- Closes a pressure cooker at 80 kPa with a 26° clockwise turn; lifted by 2.9 kN. 200,000 a year.
- Datum: pot's rim plane and axis; handle at 0°, angles anticlockwise.
- Pot flange: 3 mm thick, lugs to radius 111, ears to 113. Gaps to radius 106.2 at 42.5–69.5°, 102.5–129.5°, 158.5–188.5°, 222.5–249.5°, 282.5–309.5° and 342.5–361°.
- Seal: outside radius 113.8 when free, to be squeezed by 0.3 all round in the lid, top at height 14, with a lip that presses upward near radius 105; must be able to bulge out through 33 × 11 mm at −120°, height 7.
- Handle: outside radius 116.5; two countersunk M4 screws at ±6.5°, height 2.
- Lock slide at 0°: shoe 9 × 4.2 centred 0.9 below the rim, with a 3.5 mm web beneath.
- Vent: 10 mm shank, 16 mm flat, crown height 68.
- Float housing: 12 mm thread, radius 75, 0°, leaning 26.5°.
- Relief valve: 12 mm hole, radius 61, 180°.

Six lugs must hold 2.9 kN, about 480 N each. I draw the lid from 3 mm aluminium 5052 and leave it unannealed, so that the skirt stays hard. The lugs are tabs of that skirt, notched free and curled in to radius 106.8. No ring has to be welded on. They overlap the pot's lugs by 4.2 mm with 0.3 mm of height to spare, and a 1-in-4 lead-in draws the lid down.

Five lugs would pass the wide gaps in any position, so the sixth is cut to 16.5° for the narrow one. Beside the lug at 150° a 3.8° tab is curled higher, level with the flange. It meets a pot lug at each end of the 26° turn.

The dome has a radius of 168 mm and carries only 0.081 × 168 / 6 = 2.3 MPa. The slide runs in a T slot with 0.2 mm of play round its shoe. Holes are pierced after drawing, so they stay true.

The part in CadQuery (millimetres):

```python
"""Lid."""

import cadquery as cq
from math import asin, cos, degrees, pi, radians, sin, sqrt

sheet = 3
pot_r = 103
pot_lug_r = 111
lugs, first_lug, lid_lug_arc, notch_arc = 6, 30, 25, 32
gap_play = 1
stop_arc = 4
stop_play = 0.1
stop_lug, key_lug, key_arc = 150, 330, 16.5
lug_arcs = {angle: {stop_lug: lid_lug_arc - stop_arc, key_lug: key_arc}.get(angle, lid_lug_arc) for angle in range(first_lug, 360, 360 // lugs)}
lid_r, skirt_z, shoulder_z = 116.5, -13, 17
wall_r, dome_r, dome_radius, crown_z, crown_flat_r = 105, 102, 168, 68, 8
knuckle, foot_bend, shoulder_bend = 12, 3, 5.5
lid_lug_r, lug_bend, lug_play, lead_in = 106.8, sheet, 0.3, 1.5
notch_z, notch_slope, notch_corner = -3, 3, 2.2
window_angle, window_w, window_h, window_z = -120, 33, 11, 7
skirt_r = lid_r - sheet
dome_centre = crown_z - sqrt(dome_radius**2 - crown_flat_r**2)
dome_z = dome_centre + sqrt(dome_radius**2 - dome_r**2)
lug_top = -sheet - lug_play
tab_length = pi / 2 * (lug_bend + sheet / 2) + skirt_r - lug_bend - lid_lug_r
notch_half, tab_half = lid_r * sin(radians(notch_arc / 2)), skirt_r * sin(radians(lid_lug_arc / 2))
valve_hole = 10.2
safety_r = 61
safety_hole = 12
safety_tilt = degrees(asin(safety_r / dome_radius))
safety_z = dome_centre + dome_radius * cos(radians(safety_tilt))
float_tilt = 26.5
housing_hole = 12.2
float_place = (cq.Location((0, 0, dome_centre), (0, 1, 0), float_tilt)
               * cq.Location((0, 0, sqrt(dome_radius**2 - housing_hole**2 / 4))))
slide_play = 0.2
shoe_w = 9
shoe_h = 4.2
keel_slot = 4.5
shoe_z = shoe_h / 2 - sheet
skirt_screw_angle = 6.5
skirt_screw_z = 2
safety_place = cq.Location((-safety_r, 0, safety_z), (0, 1, 0), -safety_tilt)
skirt_screw_places = [cq.Location((0, 0, skirt_screw_z), (0, 0, 1), side * skirt_screw_angle) for side in (1, -1)]


def turned(*points):
    """A solid about Z from an outline of (radius, height)."""
    return cq.Workplane("XZ").polyline(points).close().revolve(360, (0, 0, 0), (0, 1, 0))


def lid_form(inset):
    """All that lies under the lid's outer skin, down to the skirt's edge, moved in by inset."""
    depth = 80
    dome_middle = (dome_r / 2, dome_centre + sqrt(dome_radius**2 - dome_r**2 / 4))
    outline = cq.Sketch().face(
        cq.Workplane("XY")
        .moveTo(crown_flat_r, crown_z)
        .threePointArc(dome_middle, (dome_r, dome_z))
        .lineTo(wall_r, shoulder_z)
        .lineTo(lid_r, shoulder_z)
        .lineTo(lid_r, shoulder_z - depth)
        .lineTo(-10, shoulder_z - depth)
        .lineTo(-10, crown_z)
        .close()
        .val()
    )
    for r, z, bend in ((dome_r, dome_z, knuckle), (wall_r, shoulder_z, foot_bend), (lid_r, shoulder_z, shoulder_bend)):
        outline = outline.vertices(cq.selectors.NearestToPointSelector((r, z, 0))).fillet(bend).reset()
    if inset:
        outline = outline.wires().offset(-inset, mode="i").reset()
    outline = outline.push([(lid_r, skirt_z + lid_r)]).rect(2 * lid_r, 2 * lid_r, mode="i").reset()
    return cq.Workplane("XZ").placeSketch(outline).revolve(360, (0, 0, 0), (0, 1, 0))


def notch_outline(angle):
    """What is cut from the skirt's edge round one lug, seen from outside; the tab that it leaves is curled in."""
    edge, tip = skirt_z - 3, lug_top + lug_bend - tab_length
    end = skirt_r * sin(radians(lug_arcs[angle] - lid_lug_arc / 2))
    stop = [(tab_half, tip - lug_top), (end, tip - lug_top)] if angle == stop_lug else []
    points = [(-notch_half, edge), (notch_half, edge), (notch_half, skirt_z), (notch_half - notch_slope, notch_z),
              (tab_half if stop else end, notch_z), *stop, (end, tip), (-tab_half, tip), (-tab_half, notch_z),
              (notch_slope - notch_half, notch_z), (-notch_half, skirt_z)]
    return cq.Sketch().polygon([*points, points[0]]).vertices(">Y").fillet(notch_corner).reset()


def lock_slot():
    """A T slot in the skirt, which guides the lock slide's shoe and keel."""
    return (
        cq.Sketch()
        .push([(0, shoe_z)])
        .slot(shoe_w - shoe_h, shoe_h + 2 * slide_play)
        .reset()
        .push([(0, shoe_z - 15 / 2)])
        .rect(keel_slot, 15)
        .reset()
        .clean()
    )


def skirt_cuts():
    """The outlines that are cut from the skirt's edge, each with its angle."""
    return [(0, lock_slot()), *[(angle, notch_outline(angle)) for angle in lug_arcs]]


def skirt_plane(angle, distance=pot_r + 5):
    a = radians(angle)
    return cq.Plane(origin=(distance * cos(a), distance * sin(a), 0), xDir=(-sin(a), cos(a), 0), normal=(cos(a), sin(a), 0))


def drawn_lid():
    """The lid as drawn and pierced, with its lugs still straight."""
    lid = lid_form(0).cut(lid_form(sheet))
    lid = lid.cut(cq.Workplane("XY").circle(valve_hole / 2).extrude(crown_z + 1))
    for place, d in ((safety_place, safety_hole), (float_place, housing_hole)):
        lid = lid.cut(cq.Workplane("XY").cylinder(4 * sheet, d / 2).val().moved(place))
    window = cq.Sketch().push([(0, window_z)]).rect(window_w, window_h).reset().vertices().fillet(1).reset()
    for angle, outline in ((window_angle, window), *skirt_cuts()):
        lid = lid.cut(cq.Workplane(skirt_plane(angle)).placeSketch(outline).extrude(15))
    screw = turned((0, 0.5), (0, -5), (2.25, -5), (2.25, -2.25), (5, 0.5)).val()  # for ISO 10642 M4
    for place in skirt_screw_places:
        lid = lid.cut(screw.moved(place * cq.Location((skirt_r, 0, 0), (0, 1, 0), -90)))
    return lid


def curl(start, arc, top):
    """A tab of the skirt, lanced along its sides and curled in so that its upper face lies at top."""
    under, knee, root = top - sheet, skirt_r - lug_bend, top + lug_bend
    outer, inner = (lug_bend + sheet) * sqrt(0.5), lug_bend * sqrt(0.5)
    return (
        cq.Workplane("XZ")
        .moveTo(knee, top)
        .lineTo(lid_lug_r, top)
        .lineTo(lid_lug_r, under)
        .lineTo(knee, under)
        .threePointArc((knee + outer, root - outer), (lid_r, root))
        .lineTo(skirt_r, root)
        .threePointArc((knee + inner, root - inner), (knee, top))
        .close()
        .revolve(arc, (0, 0, 0), (0, 1, 0))
        .rotate((0, 0, 0), (0, 0, 1), start)
    )


tabs = [(angle - lid_lug_arc / 2, arc, lug_top) for angle, arc in lug_arcs.items()]
stop = (stop_lug + lid_lug_arc / 2 - stop_arc + stop_play, stop_arc - 2 * stop_play, 0)
lid = drawn_lid()
for start, arc, top in (*tabs, stop):  # side tools take the straight tabs and curl them in
    for height, margin in ((top + lug_bend, 0), (notch_z - 0.3, gap_play)):
        lid = lid.cut(
            cq.Workplane("XZ")
            .polyline([(pot_r, height), (lid_r + 1, height), (lid_r + 1, skirt_z), (pot_r, skirt_z)])
            .close()
            .revolve(arc + 2 * margin, (0, 0, 0), (0, 1, 0))
            .rotate((0, 0, 0), (0, 0, 1), start - margin)
        )
for tab in (*tabs, stop):
    lid = lid.union(curl(*tab))
for start, _, top in tabs:  # a coined lead-in of 1 in 4 draws the lid down
    lid = lid.cut(
        cq.Workplane(skirt_plane(start, pot_lug_r + 1))
        .polyline([(-4, top - lead_in - 1), (4 * lead_in + 4, top + 1), (-4, top + 1)])
        .close()
        .extrude(-8)
    )

result = lid
```
